The lift frame of a wafer robot needs its right half enclosed, from front to rear. A separate cover closes the left half and meets this one at x = 0.
- Datum: x and y from the axis of turn (y rearward), z from the underside of the bottom deck, in mm.
- Two decks, z 0 to 8 and z 276 to 282, are each 224.4 wide and 216.4 deep with 16.2 corner radii, centred on the axis.
- M4 threads wait at x 33, z 22.5 and 224.5, both in the front plate (face at y −106.5) and in the rear spacers (ends at y 106.5).
- Technicians must see the home sensor through the plate's notch (x 42 to 62, z 269 to 276) and the board's lamps at the rear (x 38, z 164).
- It comes off sideways with hand tools; screw heads stay nearly flush.
- ISO class 3 room, 18 to 28 °C. It carries only its own weight.
- 100 a year.

One sheet can wrap front, side and rear, so the only seams are those with the left cover. I use 1.5 mm 5052-H32 aluminium, laser cut and dimpled in the flat, bent round two corners and painted. The cut edges are broken by 0.2 mm before painting.

The outside corner radius of 18 mm follows the decks and leaves 0.3 mm of play round them. The cover is 285 mm high: flush with the upper deck and 3 mm below the lower one. Its edges stop 0.3 mm short of the centre line, which leaves room for the seam.

Each of the four M4 holes sits in a dimple 2 mm deep. A button head is 2.2 mm high, so it stands only 0.2 mm proud. The dimples also reach the plate and the spacers, while the rest of the sheet stays 2 mm off the plate.

A 14 × 7 mm slot in front shows the home sensor, and an upright one at the rear shows the lamps.

The model, in CadQuery:

```python
"""Right cover. The model's z = 0 is its lower edge, 3 mm below the underside of the bottom deck.
Heights named in _Z count from a zero 153 mm below that underside."""

import cadquery as cq

BOTH = (-1, 1)
CLEARANCE = {2: 2.4, 3: 3.4, 4: 4.5, 5: 5.5}
COVER_W, COVER_H, COVER_R, COVER_Z, SEAM = 228, 285, 18, 150, 0.6
COVER_D, SHEET, EDGE_BREAK = 220, 1.5, 0.2  # the sheets' cut edges are brushed before coating
DIMPLE_D, DIMPLE_H = 8, 2
COVER_SCREW_X, COVER_SCREW_Z = 33, (175.5, 377.5)
SIGHT_X, SIGHT_Z, SIGHT_W, SIGHT_H = 52, 426, 14, 7
LAMP_X = 38
LAMP_Z = 317
PLATE_Y = -COVER_D / 2 + SHEET + DIMPLE_H


def cut_edge(edge):
    """Whether an edge runs along a narrow face of the sheet."""
    across = abs(edge.Length() - SHEET) < 0.01
    bend = abs(edge.Length() - COVER_H) < 0.01 and edge.Center().x > SEAM
    return not (across or bend)


inside = (
    cq.Workplane("XY")
    .rect(COVER_W - 2 * SHEET, COVER_D - 2 * SHEET)
    .extrude(COVER_H)
    .edges("|Z")
    .fillet(COVER_R - SHEET)
)
half = cq.Workplane("XY", origin=(SEAM / 2, 0, 0)).box(
    COVER_W, 2 * COVER_D, COVER_H, centered=(False, True, False)
)
part = (
    cq.Workplane("XY")
    .rect(COVER_W, COVER_D)
    .extrude(COVER_H)
    .edges("|Z")
    .fillet(COVER_R)
    .cut(inside)
    .intersect(half)
)

# sight holes of the home sensor and the lamps
sight = (
    cq.Workplane("XZ", origin=(0, -COVER_D / 2, 0))
    .pushPoints([(SIGHT_X, SIGHT_Z - COVER_Z)])
    .slot2D(SIGHT_W, SIGHT_H)
    .extrude(-SHEET)
)
lamp = (
    cq.Workplane("XZ", origin=(0, COVER_D / 2, 0))
    .pushPoints([(LAMP_X, LAMP_Z - COVER_Z)])
    .slot2D(SIGHT_W, SIGHT_H, 90)
    .extrude(SHEET)
)
part = part.cut(sight).cut(lamp)
part = part.edges().filter(cut_edge).chamfer(EDGE_BREAK)

for s in BOTH:
    for z in COVER_SCREW_Z:  # dimples sink the screw heads
        mouth = cq.Vector(COVER_SCREW_X, -s * PLATE_Y, z - COVER_Z)
        out = cq.Vector(0, s, 0)
        r0, r1 = DIMPLE_D / 2, DIMPLE_D / 2 + DIMPLE_H
        dimple = cq.Solid.makeCone(r0, r1, DIMPLE_H, mouth, out)
        sink = cq.Solid.makeCone(r0, r1, DIMPLE_H, mouth + out * SHEET, out)
        bore = cq.Solid.makeCylinder(CLEARANCE[4] / 2, SHEET, mouth, out)
        part = (
            part.union(cq.Workplane(obj=dimple))
            .cut(cq.Workplane(obj=sink))
            .cut(cq.Workplane(obj=bore))
        )

result = part
```
